- Two of these, one at each side, stop a plug-in electricity meter when it is fully home and keep it from rocking up and down.
- Datum: the meter's axis at the mounting seat; x outward, y up, z forward.
- Meter: round flange, 176.5 mm across, to rest at z 120.5. It is pushed with 334 N, so 167 N a side.
- Seat: flat steel from x 57 to 82, with M6 studs at (68, ±13) under 14 mm washers.
- The part is lowered on to the studs after the insulating blocks are in. The gap between them is 40 mm high as far out as x 64, then each side opens at 45°.
- Live terminal screws, 16 mm across, stand at (71.1, ±70.6). Keep 12.7 mm of air to them.
- Inside a rainproof box, -30 to 55 °C.
- 120,000 a year.

The meter needs a firm edge 120.5 mm in front of the seat. One bent piece of 2 mm galvanised DX51D gives it, from a progressive die.

- **Web:** 46 mm wide. Taken as a strip with a free top, it buckles at π²EI/4L² = 1.1 kN, so even the whole 334 N on one side won't buckle it.
- **Wings:** the top edge carries on to y ±47, which resists rocking better than the web alone. The wings turn in by 30° to follow the flange. Carried straight on to y ±47, they would end √(80.5² + 47²) = 93 mm from the axis, outside the flange's 88.
- **Wing length:** seen from the front, the tips end 14 mm from the terminal screws, so the air gap holds however far a screw is wound out.
- **Foot:** turned inward, 22 mm deep, with two 6.6 mm holes. Its inner corners are cut off by 8.5 mm, which lets it pass the blocks with 0.7 mm to spare; square corners would strike them.

The part in build123d (millimetres):

```python
"""Meter support. The web's outer face lies on x = 0."""

from math import cos, radians, sin, tan
from build123d import *

T, R = 1.5, 1.5                       # the box's sheet and inner bend radius; this part's are both SUPPORT_T
BOSS_H = 4.5
M6_CLEAR = 6.6
STUDS = [(x, y) for x in (-68, 68) for y in (-13, 13)]
SUPPORT_X, SUPPORT_TOP, SUPPORT_T = 81.5, 128, 2
WING_Y, WING_ANGLE, WING_L, WING_ROOT, WING_TIP, WING_R = 25, 30, 27, 24, 14, 2
SUPPORT_L, SUPPORT_FOOT, FOOT_CORNER, SUPPORT_H = 46, 22, 8.5, SUPPORT_TOP - BOSS_H - 2 * T      # web and foot


def polar(start, length, angle):
    return start[0] + length * cos(radians(angle)), start[1] + length * sin(radians(angle))


def both_sides(half):
    return [(-x, y) for x, y in reversed(half)] + half


def bent(middle, t=T, r=R):
    """Section of a bent sheet, from the corners of its middle line."""
    with BuildSketch() as section:
        with BuildLine():
            FilletPolyline(*middle, radius=r + t / 2)
        trace(line_width=t)
    return section.sketch


WING_SETBACK = 1.5 * SUPPORT_T * tan(radians(WING_ANGLE / 2))


def wing_line(length=WING_L):
    corner = (WING_Y, -SUPPORT_T / 2)
    return [(x, y) for y, x in both_sides([corner, polar(corner, length, -WING_ANGLE)])]


def wing_tip():
    """The flat of a wing, from its bend outward; its top edge lies on y = 0."""
    length = WING_L - WING_SETBACK
    with BuildSketch() as wing:
        Polygon((0, 0), (0, -WING_ROOT), (length, -WING_TIP), (length, 0), align=None)
        fillet(wing.vertices().group_by(Axis.X)[-1], WING_R)
    return wing.sketch


t, head = SUPPORT_T, wing_line(WING_SETBACK + 0.01)
with BuildPart() as support:
    with BuildSketch(Plane.XY.offset(SUPPORT_H)):
        add(bent(head, t, t))
    extrude(amount=-WING_ROOT)
    way = polar((0, 0), 1, 90 + WING_ANGLE)
    flat = Plane((*head[-1], SUPPORT_H), x_dir=way, z_dir=(way[1], -way[0], 0))
    wing = extrude(flat * wing_tip(), t / 2, both=True)
    mirror(wing, about=Plane.XZ)
    with BuildSketch(Plane.XZ):
        add(bent([(-t / 2, SUPPORT_H), (-t / 2, t / 2), (-SUPPORT_FOOT, t / 2)], t, t))
    extrude(amount=SUPPORT_L / 2, both=True)
    chamfer(support.edges().filter_by(Axis.Z).group_by(Axis.X)[0], FOOT_CORNER)      # to pass the blocks
    with Locations(*[(x - SUPPORT_X, y) for x, y in STUDS if x > 0]):
        Cylinder(M6_CLEAR / 2, 4 * t, mode=Mode.SUBTRACT)

result = support.part
```
